- Job: the output side of a compound gear in a robot servo. Pressed into a steel cup wheel, it turns with it on a fixed pin and drives the next wheel.
- Datum: the cup's top face.
- Cup: roof 1.3 mm thick below the datum, bore 2.78 H6, toothed rim of 6.0 mm radius hanging underneath.
- Pin: 1.2 mm h4, hardened, standing ready; the gear is lowered onto it.
- Driven wheel: module 0.3, 39 teeth, 20 degrees, shifted inward by 0.45 module, 7.5 mm away, at 0.3 to 1.4.
- Above: a shim at 2.38 limits the gear's end play, wanted at 0.08.
- Torque 0.064 N m at stall, about 1,080 rpm, both ways, greased.
- The rim must not wobble into its neighbours, 0.3 mm away.
- 20,000 a year.

Eleven teeth follow from the centres, shifted outward by 0.45 module. At stall they push with 0.064 / 0.00165 = 39 N. On the wheel's 1.1 mm face that is about 350 MPa, so the pinion is case-hardened steel, which also suits a bore running on a hardened pin.

The teeth are 2.3 mm long, twice what the mesh needs. The extra length reaches up to the shim and makes the bore 3.3 mm long beyond its chamfer. With 0.02 mm of play the gear can then tilt by 0.02 / 3.3, which moves the rim by only 0.04 mm.

The bore of 1.22 mm leaves 0.8 mm under the teeth. The seat is ground to 2.796 mm h5, so the press fit has 0.006 to 0.016 mm of interference and needs no key. It lies below the 2.82 mm root circle, and the hob runs out over it.

The pin enters at the seat's end, where the bore has a 0.3 mm chamfer.

The model, in build123d:

```python
"""Second pinion."""

import math
from build123d import *

LEAD_IN = 0.3
THIN_LEAD_IN = 0.2
STAGES = {1: (0.3, 9, 41), 2: (0.3, 11, 39), 3: (0.3, 11, 39), 4: (0.4, 11, 36)}
PRESSURE_ANGLE = 20
SHIFT = 0.45  # pinions out, wheels in
PINION_BACKLASH = 0.005
DECK_TOP = 12.0
GAP = 0.2  # between faces that pass each other
WHEEL_GAP = 0.3  # between wheels; end play and rocking on the pins leave 0.12 of it
FIRST_Z, FIRST_FACE = DECK_TOP + GAP, 0.8
SECOND_Z, SECOND_FACE = FIRST_Z + FIRST_FACE + WHEEL_GAP, 1.0
OUTPUT_Z, OUTPUT_FACE = SECOND_Z + SECOND_FACE + WHEEL_GAP, 2.4
NOSE_D = 2.75
THIRD_Z = OUTPUT_Z + OUTPUT_FACE + WHEEL_GAP
GEARS_TOP = 19.3
CUP_TOP = THIRD_Z - WHEEL_GAP
CUP_ROOF_T = 1.3
SMALL_SEAT_D = 2.78
SEAT_PRESS = {2: 0.02, 3: 0.016, 4: 0.02}  # by the pinion's stage: its ground seat is this much over the wheel's bore, and carries the torque
FAR_PIN = (1.2, 8.0)
GEAR_PLAY = 0.02
UP = (Align.CENTER, Align.CENTER, Align.MIN)
DOWN = (Align.CENTER, Align.CENTER, Align.MAX)


def level(z):
    return Plane.XY.offset(z)


def bottom_edges(builder):
    return builder.edges().group_by(Axis.Z)[0]


def rim(builder, d, z):
    """The circular edges of diameter d at height z."""
    circles = builder.edges().filter_by(GeomType.CIRCLE)
    return [e for e in circles if abs(2 * e.radius - d) < 0.01 and abs(e.arc_center.Z - z) < 0.01]


def tip_d(module, teeth, shift):
    return module * (teeth + 2 + 2 * shift)


def polar(r, degrees):
    return r * math.cos(math.radians(degrees)), r * math.sin(math.radians(degrees))


def toothed(z, module, teeth, shift, backlash):
    """Involute outline at height z with a tooth on +x."""
    angle = math.radians(PRESSURE_ANGLE)
    pitch_r = module * teeth / 2
    base_r, root_r = pitch_r * math.cos(angle), pitch_r + module * (shift - 1.25)
    tip_r = tip_d(module, teeth, shift) / 2
    thickness = module * (math.pi / 2 + 2 * shift * math.tan(angle)) - backlash

    def half_tooth(r):
        roll = math.acos(min(base_r / r, 1))
        return math.degrees(thickness / (2 * pitch_r) + math.tan(angle) - angle - math.tan(roll) + roll)

    foot_r = root_r + 0.25 * module  # below it the gap is rounded
    flank = [(r, half_tooth(r)) for r in (foot_r + (tip_r - foot_r) * k / 5 for k in range(6))]
    with BuildSketch(level(z)) as plan:
        with BuildLine():
            for tooth in range(teeth):
                turn, step = tooth * 360 / teeth, 360 / teeth
                rising = [polar(r, turn - half) for r, half in flank]
                falling = [polar(r, turn + half) for r, half in reversed(flank)]
                Spline(rising)
                ThreePointArc(rising[-1], polar(tip_r, turn), falling[0])
                Spline(falling)
                ThreePointArc(falling[-1], polar(root_r, turn + step / 2), polar(foot_r, turn + step - flank[0][1]))
        make_face()
    return plan.sketch


def pinion_teeth(stage, z=0):
    module, teeth, _ = STAGES[stage]
    return toothed(z, module, teeth, SHIFT, PINION_BACKLASH)


stage = 3
face = GEARS_TOP - CUP_TOP
seat_d = SMALL_SEAT_D
seat_l = CUP_ROOF_T
pin_d = FAR_PIN[0]
mouth_z = -CUP_ROOF_T
nose_l = 0.0

with BuildPart() as gear:
    Cylinder((seat_d + SEAT_PRESS[stage]) / 2, seat_l, align=DOWN)
    chamfer(bottom_edges(gear), THIN_LEAD_IN)
    extrude(pinion_teeth(stage), face)
    if nose_l:
        with Locations((0, 0, face)):
            Cylinder(NOSE_D / 2, nose_l, align=UP)
    Hole((pin_d + GEAR_PLAY) / 2)
    chamfer(rim(gear, pin_d + GEAR_PLAY, mouth_z), LEAD_IN)

result = gear.part
```
